Wanted: the part that holds a track sprocket's bearing and its reducer to the side of a hull. The datum is the sprocket's axis and the outer face of the 2.5 mm hull side.

- Inside the hull: a reducer with an 80 h8 register that stands 2 mm proud of the datum face, and eight M8 threads on a 115 circle, the first 22.5 degrees from horizontal.
- Outside: a flanged bearing, 108 mm square, flange 14 thick, four M10 x 25 bolts on an 83 square.
- Stiff supports: an end wall whose outer face is 95 in front of the axis, and a cross tube 87 to 127 behind it, welded to the hull side from within.
- Fastening: welded to the hull side and the end wall.
- The rubber track starts 7 mm out from the datum face and runs round the axis at an inside radius of 110.
- Peak track pull: 4.8 kN, horizontal, 81 out from the datum face.
- Mud and rain; 120 a year.

The pull acts 81 mm outside the hull, a couple of 389 N m that would fold a 2.5 mm side. So the plate spans 222 mm, from the end wall's outer face to the far edge of the cross tube, and each end takes 1.75 kN. At the bore 60 mm of height is left. There 1.75 kN x 127 mm = 222 N m gives about 155 MPa in 12 mm plate, and the section through the screw holes beside it sees about the same; 8 mm would reach 347, over the yield of S235. Twelve millimetres also gives the M10 bolts 11 mm of thread.

The outline is laser-cut, 140 mm high and tapering to 76 at the ends. At full height the front corner would stand 118 from the axis and foul the track at 110.

The bore is machined to 80 H8, so that the register centres the reducer. Its M8 screws are countersunk, because the bearing's flange lies over them.

The part in FreeCAD (millimetres):

```python
"""Bearing plate. The origin is the sprocket's axis at the hull side's outer face; x runs forward, z outward. It spans from the end wall to the cross tube, which take the track's pull."""

import math
import FreeCAD as App
import Part
from FreeCAD import Vector

DECK_L = 1450
TUBE_R = 3
CLEAR = {3: 3.2, 4: 4.5, 5: 5.5, 6: 6.6, 8: 9, 10: 11}  # clearance holes by thread
SHEET_T = 3
HULL_Y = DECK_L / 2 - TUBE_R - SHEET_T  # inner face of the end plates
TIE = 40
DRIVE_TIE_Y = 520
PITCH = 66
RUN_LINKS = 19
AXIS_Y = RUN_LINKS * PITCH / 2
PLATE_T = 12
UNIT_SPAN = 83
BEARING_PLATE, PLATE_FLAT, PLATE_END = 140, 110, 76  # height, length at that height, height at the ends
SIDE_PCD = 115
SINK_D = 18
REGISTER_D = 80
SIDES = (-1, 1)


def polar(radius, angle):
    return radius * math.cos(math.radians(angle)), radius * math.sin(math.radians(angle))


UNIT_BOLTS = [(u * UNIT_SPAN / 2, v * UNIT_SPAN / 2) for u in SIDES for v in SIDES]
SIDE_SCREWS = [polar(SIDE_PCD / 2, 45 * (i + 0.5)) for i in range(8)]

upper = [(HULL_Y + SHEET_T - AXIS_Y, PLATE_END / 2), (PLATE_FLAT / 2, BEARING_PLATE / 2), (-PLATE_FLAT / 2, BEARING_PLATE / 2), (DRIVE_TIE_Y - TIE / 2 - AXIS_Y, PLATE_END / 2)]
outline = [Vector(x, y, 0) for x, y in upper + [(x, -y) for x, y in reversed(upper)]]
plate = Part.Face(Part.makePolygon(outline + outline[:1])).extrude(Vector(0, 0, PLATE_T))
plate = plate.makeFillet(8, [e for e in plate.Edges if e.BoundBox.ZLength > PLATE_T / 2])

holes = [Part.makeCylinder(REGISTER_D / 2, PLATE_T)]  # 80 H8
holes += [Part.makeCylinder(10 / 2, PLATE_T, Vector(x, y, 0)) for x, y in UNIT_BOLTS]  # M10 for the UCF206
holes += [Part.makeCylinder(CLEAR[8] / 2, PLATE_T, Vector(x, y, 0)) for x, y in SIDE_SCREWS]
plate = plate.cut(holes)

sink_depth = (SINK_D - CLEAR[8]) / 2  # 90 degree countersink
sinks = [Part.makeCone(CLEAR[8] / 2, SINK_D / 2, sink_depth, Vector(x, y, PLATE_T - sink_depth)) for x, y in SIDE_SCREWS]
plate = plate.cut(sinks)

result = plate
Part.show(result)
```
